This is the load surface of an outdoor robot, and also the roof of its body. Datum: the robot's middle, x lengthwise.

It lies on a tube frame 379 mm above the ground, with rails at y = ±193 and cross tubes that leave a free bay of 361 x 362 mm. Threads M6 are in the rails at x = ±206 and ±435. Two 400 x 300 mm crates, 80 kg in all, stand on it end to end, and users drill it for racks. A lithium battery and open electronics lie below; the battery's plugs come within 45 mm of the sheet.

Side pods reach x = ±128, y = ±300. Their ends slope down outward at 30°; the roof must cover them and the buttons, which stand out to y = 339.

Tyres, 370 x 150, are centred at (±360, ±355), 185 mm high, and rise 45 mm. The front ones (at -x) turn 22° in and 30° out about y = ±285. A soft U-section trim covers the sheet's edge all round. Fifty a year; keep it light.

The worst case is all 80 kg on the free middle bay. On a simply supported sheet of 3 mm aluminium that gives a dip of about 2.4 mm and 25 MPa. A 2 mm sheet would have less than a third of the bending stiffness. Aluminium 5052 folds well, is light and can be drilled by the user. The deck must be unscrewed and lifted off for that: a drill that breaks through in place can reach the battery, and its chips fall on the electronics.

The sheet is 982 mm long, with 405 mm flat between its bends. Both sides are folded down by 30°, parallel to the pods' ends. Between the tyres they reach 345 mm from the middle and so cover pods and buttons.

At full bump the tyres rise past the deck, so the outline is cut in beside all four. The front arches are deeper, because those tyres also turn. Eight 6.6 mm holes take the M6 screws. It is laser-cut, folded and powder-coated.

The part in OpenSCAD (millimetres):

```openscad
// Deck, as it lies on the robot: the front at -x, z = 0 on top of the frame, 379 above the ground.

$fn = 96;
eps = 0.01;

RAIL_Y = 193;
DECK_SCREW_X = [206, 435];
DECK_T = 3;
DECK_BEND_Y = 205;
WING_ANGLE = 30;
DECK_BEND_R = 6;
// corners [x, y, radius]
DECK_END = [[477, 150, 40], [491, 190, 20], [491, 222, 20], [434, 251, 40]];
REAR_ARCH = [[292, 262, 30], [260, 253, 30], [177, 253, 14], [158, 366, 12]];
FRONT_ARCH = [[318, 254, 30], [284, 238, 30], [162, 238, 14], [147, 366, 12]];
CLEAR_M6 = 6.6;

function unit(v) = v / norm(v);
function xy(corner) = [corner.x, corner.y];
function reversed(list) = [for (i = [len(list) - 1 : -1 : 0]) list[i]];

// The arc that rounds the corner at here, between its neighbours before and after.
function corner_arc(before, here, after, r) =
    let (
        back = unit(before - here),
        on = unit(after - here),
        half = acos(back * on) / 2,
        centre = here + unit(back + on) * r / sin(half),
        first = here + back * r / tan(half) - centre,
        start = atan2(first.y, first.x),
        turn = (180 - 2 * half) * sign(cross(on, back)),
        steps = ceil(abs(turn) / 360 * $fn)
    )
    [for (i = [0 : steps])
        let (a = start + turn * i / steps)
        centre + r * [cos(a), sin(a)]];

// A face from corners [x, y, radius].
module outline(corners) {
    n = len(corners);
    polygon([for (k = [0 : n - 1])
        each corner_arc(xy(corners[(k + n - 1) % n]), xy(corners[k]),
                        xy(corners[(k + 1) % n]), corners[k].z)]);
}

function across_y(corners) =
    concat(corners, [for (c = reversed(corners)) [c.x, -c.y, c.z]]);

function k_factor(radius, thickness) = radius <= thickness ? 0.38 : 0.43;

function allowance(angle, radius, thickness) =
    abs(angle) * PI / 180 * (radius + k_factor(radius, thickness) * thickness);

bend_zone = allowance(WING_ANGLE, DECK_BEND_R, DECK_T);
bend_start = DECK_BEND_Y - 0.5 - bend_zone / 2;
deck_x = DECK_END[1].x;  // half the length, at the bends

module deck_flat() {
    front = [for (c = reversed(concat(DECK_END, FRONT_ARCH))) [-c.x, c.y, c.z]];
    difference() {
        outline(across_y(concat(DECK_END, REAR_ARCH, front)));
        for (s = [-1, 1], x = DECK_SCREW_X, e = [-1, 1])
            translate([e * x, s * RAIL_Y])
                circle(d = CLEAR_M6);
    }
}

// The flat middle, between the bends.
module root() {
    linear_extrude(DECK_T)
        intersection() {
            deck_flat();
            square([2 * deck_x + 20, 2 * (bend_start + eps)], center = true);
        }
}

// The bend and the wing at +y, folded down about the hinge below the deck.
module wing() {
    translate([0, bend_start, -DECK_BEND_R]) {
        rotate([90, 0, 90])
            rotate(90 - WING_ANGLE)
                rotate_extrude(angle = WING_ANGLE)
                    translate([DECK_BEND_R, -deck_x])
                        square([DECK_T, 2 * deck_x]);

        rotate([-WING_ANGLE, 0, 0])
            translate([0, -bend_start - bend_zone, DECK_BEND_R])
                linear_extrude(DECK_T)
                    intersection() {
                        deck_flat();
                        translate([-deck_x - 10, bend_start + bend_zone - eps])
                            square([2 * deck_x + 20, 200]);
                    }
    }
}

union() {
    root();
    wing();
    mirror([0, 1, 0]) wing();
}
```
